- Steadies the lower end of a motor driver on the outside of a robot's side plate.
- Driver: 72 wide, 142 high, 35 deep, 0.55 kg, edges rounded to 3. Its own two screws are 60 and 122 above its lower end; its plugs pull at 38.
- Datum: driver's middle (x aft), its lower end (height), the side plate's face (depth).
- Side plate: one M5 thread at x −51, height 28.
- Behind the driver the plate ends at x 37, and a post's face lies 6 deeper, from x 38 to 68. It has M6 threads at x 53, heights 5, 24 and 55.
- Load: 5 g when the robot hits a kerb, 27 N.
- Hands touch it. The driver must come off for service.
- 50 a year.

The driver's own screws leave its lowest 60 mm free, just where the plugs pull. A band across that end closes the gap and has to land on two faces at different depths.

It is folded from 2 mm 5052 sheet as a hat, 40 mm high, with its middle 28 mm above the driver's lower end. The front foot lies on the side plate with one M5 screw. The rear leg goes 6 mm further down, to an ear on the post. The ear is 72 mm tall, to take in all three M6 threads.

The front leg lies against the driver. The rear leg stands 1.5 mm off the driver, but only 0.5 mm off the end of the side plate, which it passes on its way to the post. Errors in the four bends can use that up, yet they don't stop the band from going on, as it springs open by hand: with legs of 38 mm on average and I = 40 × 2³ / 12 = 27 mm⁴, 1 mm takes 70 000 × 27 / (2 × 38³ / 3 + 38² × 75) = 13 N. The inside bends of 2 mm fit round the driver's 3 mm edges.

With 27 N in the middle of a 75 mm span the stress is 27 × 75 / 4 / (40 × 2² / 6) = 19 MPa, so thicker sheet isn't needed. Tumbling takes the sharpness off the edges.

The model, in OpenSCAD:

```openscad
// Driver strap. x = 0 is the driver's middle, and y = 0 the band's, 28 above the driver's lower end.
// z points away from the side plate, whose face is z = 0; the tall ear lies on the post.

$fn = 96;
eps = 0.01;

CLEAR_5 = 5.5;
CLEAR_6 = 6.6;
THIN = 2;
BEND_R = 2;
POST_X = 190;
SIDE_T = 6;
DRIVER_X = 137;
DRIVER_L = 72;
DRIVER_T = 35;
BAND_Z = 84;
BAND_H = 40;
BAND_EAR_H = 72;
BAND_FOOT = 22;
BAND_EAR = 28;
BAND_PLAY = 1.5;
BAND_SCREW_X = DRIVER_X - DRIVER_L / 2 - 15;
BAND_EAR_Z = [61, 80, 111];
BAND_LEG = DRIVER_L / 2 + THIN / 2;
BAND_OUT = DRIVER_T + THIN / 2;
BAND_PATH = [
    [-BAND_LEG - BAND_FOOT, THIN / 2],
    [-BAND_LEG, THIN / 2],
    [-BAND_LEG, BAND_OUT],
    [BAND_LEG + BAND_PLAY, BAND_OUT],
    [BAND_LEG + BAND_PLAY, THIN / 2 - SIDE_T],
    [BAND_LEG + BAND_EAR, THIN / 2 - SIDE_T]
];
BAND_EAR_FROM = BAND_PATH[4][0] + 2.5 * THIN;
BAND_EAR_MIDDLE = (BAND_EAR_Z[0] + BAND_EAR_Z[2]) / 2 - BAND_Z;

function unit(v) = v / norm(v);
function left(v) = [-v[1], v[0]];

// One face of a sheet with square bends, d to the left of its middle line; r is the middle line's bend radius.
function sheet_side(path, r, d) =
    let (last = len(path) - 1, steps = $fn / 4)
    concat(
        [path[0] + d * left(unit(path[1] - path[0]))],
        [for (i = [1 : last - 1])
            let (
                a = unit(path[i] - path[i - 1]),
                b = unit(path[i + 1] - path[i]),
                centre = path[i] + r * (b - a),
                side_r = r - sign(cross(a, b)) * d
            )
            for (k = [0 : steps])
                let (t = 90 * k / steps)
                centre + side_r * (a * sin(t) - b * cos(t))],
        [path[last] + d * left(unit(path[last] - path[last - 1]))]
    );

// The edge of a bent sheet, in x and z, along its middle line.
module fold_section(path, thickness) {
    r = BEND_R + thickness / 2;
    upper = sheet_side(path, r, thickness / 2);
    lower = sheet_side(path, r, -thickness / 2);
    polygon(concat(upper, [for (i = [len(lower) - 1 : -1 : 0]) lower[i]]));
}

// A round hole's cutter, up from start.
module bore(start, d, depth) {
    translate(start - [0, 0, eps])
        cylinder(d = d, h = depth + 2 * eps);
}

module ear() {
    translate([BAND_EAR_FROM, BAND_EAR_MIDDLE - BAND_EAR_H / 2, -SIDE_T])
        linear_extrude(THIN)
            offset(r = THIN) offset(delta = -THIN)
                square([BAND_PATH[5][0] - BAND_EAR_FROM, BAND_EAR_H]);
}

difference() {
    union() {
        rotate([90, 0, 0])
            linear_extrude(BAND_H, center = true)
                fold_section(BAND_PATH, THIN);
        ear();
    }
    for (z = BAND_EAR_Z)
        bore([POST_X - DRIVER_X, z - BAND_Z, -SIDE_T], CLEAR_6, THIN);
    bore([BAND_SCREW_X - DRIVER_X, 0, 0], CLEAR_5, THIN);
}
```
